The last piece of our robot arm is the face that grippers bolt to. Tools follow ISO 9409-1-50-4-M6: 63 mm outside, a 31.5 mm recess, four M6 on a 50 mm circle and a 6 mm dowel hole on the same circle.

Behind it sits a ring-shaped carrier. Its pocket is 63 mm across and 2 mm deep, with a seat from 52 to 63 mm diameter. The seat has eight M2 threads, 5 mm deep, on a 57 mm circle, the first 22.5° from a 2 mm dowel hole on that circle. The tool face must lie 9 mm in front of the seat.

The wrist can apply 11 N m, either twisting or tilting. Electronics lie in the carrier right behind this piece and should stay covered. Hired-out units change tools often, so the workshop must be able to replace it from the front. Please plan for 150 a year.

The standard and the carrier fix most of the outline, and all of it is round or drilled. So it is turned from 6061-T6 and drilled. Aluminium keeps weight off the end of the arm.

At 9 mm thickness the M6 threads run right through. Tool screws may use 8 mm of them, 1.3 times their diameter, which suits frequent tool changes. The 31.5 mm recess is 6 mm deep and leaves a 3 mm floor over the electronics. Round it, four M6 holes and the 6 mm dowel hole run through, and with the tool off they would lead to the electronics. So a 9 mm dot of self-adhesive polyester film, 0.1 mm thick with its adhesive, closes each of them at the back. The dots lie in recesses 10 mm across and 0.2 mm deep, so that the flange still sits metal to metal. A single 51 mm disc inside the seat's 52 mm edge would leave a 0.5 mm slit at every hole.

The M6 threads reach out to 56 mm diameter and so end partly over the carrier's seat. A tool screw that goes in more than 9 mm presses on it and forces the flange off its M2 screws. So the recess's floor is laser-marked "M6 and dowel: max 8 mm deep", where it is read before a tool goes on. The tool instructions must also limit screws and dowel to 8 mm into the flange. That keeps them 0.8 mm off the film.

The eight M2 screws go in from the tool side. Their heads sit in 4.2 mm counterbores, 2.5 mm deep, and stay below the face. In tilt the worst screw sees about 4 × 11/(8 × 0.057) = 96 N, or 47 MPa in an M2 thread. They lie 11 mm from the M6 centres.

A 2 mm dowel is pressed 4 mm into the back, so a new flange returns to the same angle.

The model, in build123d:

```python
"""Tool flange."""

import math
from functools import cache
from typing import NamedTuple
from build123d import *

SLIP = 0.02
PITCH = {2: 0.4, 2.5: 0.45, 3: 0.5, 4: 0.7, 5: 0.8, 6: 1, 8: 1.25, 12: 1.75}
CLEAR = {2: 2.4, 2.5: 2.9, 3: 3.4, 4: 4.5, 5: 5.5, 6: 6.6, 8: 9}
SMALL_PIN = (2, 6, 4)
TOOL_D, TOOL_T, TOOL_PCD, TOOL_RECESS, TOOL_RECESS_H, TOOL_DOWEL = 63, 9, 50, 31.5, 6, 6  # ISO 9409-1-50-4-M6
TOOL_SCREW_PCD = 57
TOOL_SCREW_SUNK = 2.5
FILM_SEAT = (10, 0.2)  # diameter and depth of the recesses for the film dots that close the tool's holes at the back
UP, DOWN = (Align.CENTER, Align.CENTER, Align.MIN), (Align.CENTER, Align.CENTER, Align.MAX)


class Holes(NamedTuple):
    """Like holes that go into a face. kind: drill, ream and tap go through; blind is tapped and pin reamed to its depth; flat is a counterbore; sink a countersink;
    spot a drill's point."""

    face: Plane
    spots: list
    d: float
    depth: float
    kind: str = "drill"
    fine: float = 0

    pitch = property(lambda h: h.fine or PITCH[h.d])

    def places(self, lift=0):
        return [self.face.location * Pos(x, y, lift) for x, y in self.spots]


def top(z):
    return Plane.XY.offset(z)


def under(z):
    """A face that looks down; its y runs along -y."""
    return Plane((0, 0, z), (1, 0, 0), (0, 0, -1))


def circle_of(pcd, count, start=0):
    return [(pcd / 2 * math.cos(a), pcd / 2 * math.sin(a)) for a in (math.radians(start + 360 * k / count) for k in range(count))]


def drill(*patterns):
    """Cuts hole patterns in the part that is being built."""
    for holes in patterns:
        with Locations(*holes.places()):
            if holes.kind == "sink":
                Cone(holes.d / 2 - holes.depth, holes.d / 2, holes.depth, align=DOWN, mode=Mode.SUBTRACT)
            elif holes.kind == "spot":
                Cylinder(holes.d / 2, holes.depth - 0.3 * holes.d, align=DOWN, mode=Mode.SUBTRACT)
                with Locations((0, 0, -holes.depth)):
                    Cone(0, holes.d / 2, 0.3 * holes.d, align=UP, mode=Mode.SUBTRACT)
            else:
                Cylinder(holes.d / 2, holes.depth, align=DOWN, mode=Mode.SUBTRACT)
            if holes.kind == "blind":
                Cylinder((holes.d - holes.pitch) / 2, holes.depth + 3 * holes.pitch, align=DOWN, mode=Mode.SUBTRACT)
            if holes.kind == "pin":
                Cylinder(round(holes.d) / 2 - 0.1, holes.depth + 1, align=DOWN, mode=Mode.SUBTRACT)


def pin_seat(face, spots, pin):
    return Holes(face, spots, pin[0], pin[2], "pin")


def chamfered(profile):
    """Corners (r, z) of a turned profile that is given as (diameter, z) or (diameter, z, chamfer)."""
    corners, points = [Vector(p[0] / 2, p[1]) for p in profile], []
    for k, p in enumerate(profile):
        neighbours = (corners[k - 1], corners[(k + 1) % len(profile)])
        points += [corners[k] + (n - corners[k]).normalized() * p[2] for n in neighbours] if len(p) > 2 else [corners[k]]
    return [(p.X, p.Y) for p in points]


def turned(profile):
    """The half section of a round piece, to revolve about z."""
    with BuildSketch(Plane.XZ) as section:
        with BuildLine():
            Polyline(*chamfered(profile), close=True)
        make_face()
    return section.sketch


TOOL_SCREW_SPOTS = circle_of(TOOL_SCREW_PCD, 8, 22.5)
TOOL_PIN = circle_of(TOOL_SCREW_PCD, 1)
TOOL_PROFILE = [(0, 0), (TOOL_D - SLIP, 0, 0.5), (TOOL_D - SLIP, TOOL_T, 0.5), (TOOL_RECESS, TOOL_T, 0.5), (TOOL_RECESS, TOOL_T - TOOL_RECESS_H),
                (0, TOOL_T - TOOL_RECESS_H)]
TOOL_HOLES = [Holes(top(TOOL_T), circle_of(TOOL_PCD, 4, 45), 6, TOOL_T, "tap"), Holes(top(TOOL_T), [(0, -TOOL_PCD / 2)], TOOL_DOWEL, TOOL_T, "ream"),
              Holes(top(TOOL_T), TOOL_SCREW_SPOTS, CLEAR[2], TOOL_T), Holes(top(TOOL_T), TOOL_SCREW_SPOTS, 4.2, TOOL_SCREW_SUNK, "flat"),
              pin_seat(under(0), TOOL_PIN, SMALL_PIN),
              Holes(under(0), circle_of(TOOL_PCD, 4, 45) + [(0, TOOL_PCD / 2)], *FILM_SEAT, "flat")]


@cache
def make_tool_flange():
    """The recess's floor is laser-marked with the limit for tool screws and dowel, 8 mm deep."""
    with BuildPart() as flange:
        revolve(turned(TOOL_PROFILE), Axis.Z)
        drill(*TOOL_HOLES)
    return flange.part


result = make_tool_flange()
```
